- Limits a small cam lock to a quarter turn, so that its key can come out at both ends of the turn.
- Sits on the lock plug's square drive: 4.0 mm across flats, corners turned to 5.3 mm diameter.
- Meets a fixed lug on the lock's shell: 30° wide, from 4.6 to 6 mm radius, 1.35 mm high. The shell's end face is 0.15 mm in front of the washer.
- A cam follows directly behind it, clamped by the same nut.
- A latch part passes below, 6.35 mm from the axis at its closest.
- Key torque against either stop: 0.3 N·m.
- Indoors, dry; 100,000 a year.

The turn and the lug set the gap: 90° + 30° = 120°. Its two ends are the stops. At a mean radius of 5.3 mm, 0.3 N·m gives 57 N on about 1.7 mm² of lug contact, or 34 MPa. Mild steel carries that easily.

I stamp it from 1.5 mm DC01 strip, which reaches past the lug's end, then tumble and zinc plate it. The outside is 12 mm, level with the lug and clear of the latch part below.

The gap's floor is at 4.3 mm radius, 0.3 mm inside the lug, so that only the ends touch. The drive hole is 4.2 mm across flats and 5.5 mm over its corners. That leaves 1.55 mm of metal under the gap, just over one strip thickness, which the piercing punch needs.

CAD program (CadQuery, mm):

```python
"""Stop washer. The ends of its gap meet the lug on the lock's shell, a quarter turn apart."""

from math import cos, radians, sin
import cadquery as cq

BODY_D = 12
SPINDLE_D = 5.3
SPINDLE_FLATS = 4
TURN, STOP_ANGLE, STOP_R, WASHER_D, WASHER_T = 90, 30, 4.3, 12, 1.5


def sector(start, end):
    """The ring outside STOP_R, between two angles."""
    corners = [
        (2 * BODY_D * cos(radians(a)), 2 * BODY_D * sin(radians(a)))
        for a in (start, (start + end) / 2, end)
    ]
    return (
        cq.Workplane("XY")
        .polyline([(0, 0), *corners])
        .close()
        .extrude(WASHER_T)
        .cut(cq.Workplane("XY").circle(STOP_R).extrude(WASHER_T))
    )


def spindle(grow=0):
    """The lock's square drive."""
    flats = cq.Workplane("XY").rect(SPINDLE_FLATS + grow, SPINDLE_FLATS + grow).extrude(WASHER_T)
    return cq.Workplane("XY").circle((SPINDLE_D + grow) / 2).extrude(WASHER_T).intersect(flats)


washer = (
    cq.Workplane("XY")
    .circle(WASHER_D / 2)
    .extrude(WASHER_T)
    .cut(sector(90 - TURN - STOP_ANGLE / 2, 90 + STOP_ANGLE / 2))
    .cut(spindle(0.2))
)

result = washer
```
